A motor rotor for 24,000 rpm has to be balanced to grade G1 by taking metal away at both ends, and this part supplies the metal. It sits on a 22.03 mm shaft seat against the end face of the rotor's steel stack, our datum. A copper ring with a 27 mm bore surrounds the shaft from 0 to 6 mm, and 22 bar heads stand on its outer face, up to 7 mm. At one end of the rotor a 26 mm shaft shoulder stands at 15 mm, and the stack must be located from it through this part. Beyond the shoulder the shaft widens to a 30 mm collar, which stands from 19 to 27 mm. The finished rotor slides through a 40.6 mm bore. Two go in each spindle: 4,000 a year.

The copper ring's face is crowded with bar heads, so the drilling needs a solid rim of its own beyond them. I turn the part from stainless 420 in one piece, with a hub and a rim.

The hub is 26 mm across and 8 mm long. It passes through the copper ring with 0.5 mm to spare all round and bears on the stack. The rim starts at 8 mm, 1 mm clear of the bar heads, and runs to 15 mm, where one of the two rings meets the shaft's shoulder. At 37 mm across it slides through the 40.6 mm bore with 1.8 mm a side.

G1 at this speed allows 0.4 g mm per kilogram of rotor. The shaft's 30 mm collar is in the way of a drill at the end face of one ring, so both rims are drilled radially, from the outside. A hole 3 mm wide and 2 mm deep there has its middle at 17.5 mm radius and removes about 1.9 g mm, so shallow holes in the 7 mm rim are enough. The bore is reamed to 22 H6 for a shrink fit.

CAD program (CadQuery, mm):

```python
"""Balance ring."""

import cadquery as cq

BALANCE_D, BALANCE_HUB_L, BALANCE_L = 37, 8, 15  # a ring at each end of the rotor, whose rim is drilled at balancing
ABUTMENT_D = 26
ROTOR_BORE = 22

result = (
    cq.Workplane("XY")
    .circle(ABUTMENT_D / 2)
    .extrude(BALANCE_HUB_L)
    .union(
        cq.Workplane("XY", origin=(0, 0, BALANCE_HUB_L))
        .circle(BALANCE_D / 2)
        .extrude(BALANCE_L - BALANCE_HUB_L)
    )
    .cut(cq.Workplane("XY").circle(ROTOR_BORE / 2).extrude(BALANCE_L))
)
```
